- Housing for the white lamp at the rear starboard corner of a drone's cargo module.
- Datum: module centre on the deck's top face, starboard -x, aft +y.
- Lens: 46 mm disc with a 3 mm rim, centred at (-135, 195), 28 mm up. It faces level, 40° to starboard of straight aft.
- Lamp board behind it: 42 mm disc, 1.6 mm thick, with two 3.2 mm holes 33 mm apart.
- Deck: 1.5 mm sheet with 3.4 mm holes at (-109, 151), (-129, 151) and (-109, 181), reached from below. The lamp's lead rises through the deck at (-112, 164). The deck ends at x = -137 and y = 190.
- A battery drawer slides aft past the pod, out to x = -102. A side panel ends at y = 145.
- Rain and salt air; 30 a year.

The drawer and the side panel leave a corner to build in, so the pod is a four-sided hood that starts at x = -104 and y = 146. It is 54 mm high, with 2 mm walls, and open below for the lead. It overhangs the deck by up to 13 mm to starboard and 20 mm aft, and through that gap spray and salt can reach the back of the lamp board, which nothing in the pod covers. The lamp board's designer is therefore asked for an acrylic conformal coating, 0.03 to 0.13 mm thick, over the board's back and its solder joints, brushed on once the lead is joined and dry before the board is fitted. The pocket leaves 0.3 mm all round the board, so a coated edge still goes in.

A 51 mm barrel runs through the slanted rear wall along the lamp's axis. It has a 46.3 mm seat, 2 mm deep, for the lens, and a 42.6 mm pocket for the board, with two screw bosses behind.

Three square posts stand over the deck's holes, with 2.3 mm pilots for tapping screws from below.

ASA is chosen for weather, and printing because thirty a year do not justify a mould. The pod is printed on its flat front wall. The outer top edges are rounded to 12 mm. The sharp rear corner is filled inside, so it can be blunted without opening the wall.

CAD program (build123d, mm):

```python
"""Starboard lamp pod."""

import math
from functools import cache
from build123d import *

def sin(angle):
    return math.sin(math.radians(angle))


def cos(angle):
    return math.cos(math.radians(angle))


def both_sides(points):
    return [(side * x, *rest) for side in (1, -1) for x, *rest in points]


FLOOR_Z = 318
PANEL_Y = 145
BAR_TOP = 372
HOUSING_WALL = 2
HOUSING_EDGE = 12
TAIL_LAMP_PLAN, TAIL_LAMP_SCREWS = [(104, 146), (138, 146), (150, 174), (104, 211)], [(109, 151), (129, 151), (109, 181)]
HEAD_LAMP, TAIL_LAMP, LAMP_Z, LAMP_TOE = (137, -208), (135, 195), 346, 40
LENS_D = 46
LAMP_BARREL = 51
LAMP_BOARD_D = 42
LAMP_DEPTH = 7
LAMP_SCREWS = both_sides([(16.5, 0)])
PILOT = 2.3  # for 2.9 tapping screws
CUT = Mode.SUBTRACT


def block(xs, ys, zs, mode=Mode.ADD):
    """A box between two values on each axis; one number is a width about zero."""
    spans = [sorted(s) if isinstance(s, tuple) else (-s / 2, s / 2) for s in (xs, ys, zs)]
    with Locations(tuple(low for low, _ in spans)):
        Box(*(high - low for low, high in spans), align=Align.MIN, mode=mode)


def boss(d, start, end, at=((0, 0),), on=Plane.XY, mode=Mode.ADD):
    """Cylinders at points of a plane, between two heights over it."""
    with Locations(*[on.location * Pos(x, y, (start + end) / 2) for x, y in at]):
        Cylinder(d / 2, abs(end - start), mode=mode)


def bore(d, start, end, at=((0, 0),), on=Plane.XY):
    boss(d, start, end, at, on, CUT)


def outline(points, r=0):
    """A polygon as a sketch, with its corners rounded."""
    turning = sum(a[0] * b[1] - b[0] * a[1] for a, b in zip(points, [*points[1:], points[0]]))
    with BuildSketch() as sketch:
        Polygon(*(points if turning > 0 else points[::-1]), align=None)
        if r:
            fillet(sketch.vertices(), r)
    return sketch.sketch


def shifted(points, dx, dy):
    return [(x + dx, y + dy) for x, y in points]


def lamp_place(x, y):
    """The mouth of a corner lamp, with z along its beam."""
    beam = Vector(math.copysign(sin(LAMP_TOE), x), math.copysign(cos(LAMP_TOE), y))
    return Plane((x, y, LAMP_Z), x_dir=Vector(0, 0, 1).cross(beam), z_dir=beam).location


LAMPS = [lamp_place(x, y) for x, y in both_sides([HEAD_LAMP]) + both_sides([TAIL_LAMP])]


def lamp_housing(plan, z, lamps, screws):
    """A hood that is open below, with a barrel for each lamp and a boss for each screw."""
    high, mouths = BAR_TOP - z, [Plane(Pos(0, 0, -z) * lamp) for lamp in lamps]

    def hood(wall):
        with BuildPart() as solid:
            with BuildSketch():
                add(outline(plan))
                if wall:
                    offset(amount=-wall, kind=Kind.INTERSECTION)
            extrude(amount=high - wall)
            fillet([e for e in solid.edges().group_by(Axis.Z)[-1] if abs(e.center().Y) > PANEL_Y + 8 and abs((e % 0).X) > 0.1], HOUSING_EDGE - wall)
        return solid.part

    with BuildPart() as housing:
        add(hood(0))
        add(hood(HOUSING_WALL), mode=CUT)
        with Locations(*screws):
            block(8, 8, (0, 13))
        bore(PILOT, 0, 10, screws)
        for mouth in mouths:
            boss(LAMP_BARREL, -LAMP_DEPTH - 2.5, 0, on=mouth)
            bore(LENS_D + 0.3, -2, 0, on=mouth)
            bore(LAMP_BOARD_D + 0.6, -LAMP_DEPTH, 0, on=mouth)
            bore(LAMP_BOARD_D - 5, -2 * LAMP_DEPTH, 0, on=mouth)
            boss(7, -2 * LAMP_DEPTH, -LAMP_DEPTH, LAMP_SCREWS, mouth)
            bore(PILOT, -2 * LAMP_DEPTH, -LAMP_DEPTH, LAMP_SCREWS, mouth)
    return housing.part


@cache
def make_port_lamp_pod():
    with BuildPart() as pod:
        add(lamp_housing(TAIL_LAMP_PLAN, FLOOR_Z, LAMPS[2:3], TAIL_LAMP_SCREWS))
        extrude(outline(shifted([(0.5, -2), (9.3, -7.6), (0.5, -18)], *TAIL_LAMP_PLAN[-1])), BAR_TOP - FLOOR_Z - 8)
        with Locations(TAIL_LAMP_PLAN[-1]):  # the sharp corner is filled and blunted
            block(3, 2, (0, BAR_TOP - FLOOR_Z), CUT)
    return pod.part


@cache
def make_starboard_lamp_pod():
    with BuildPart() as pod:
        add(make_port_lamp_pod())
        mirror(about=Plane.YZ, mode=Mode.REPLACE)
    return pod.part


result = make_starboard_lamp_pod()
```
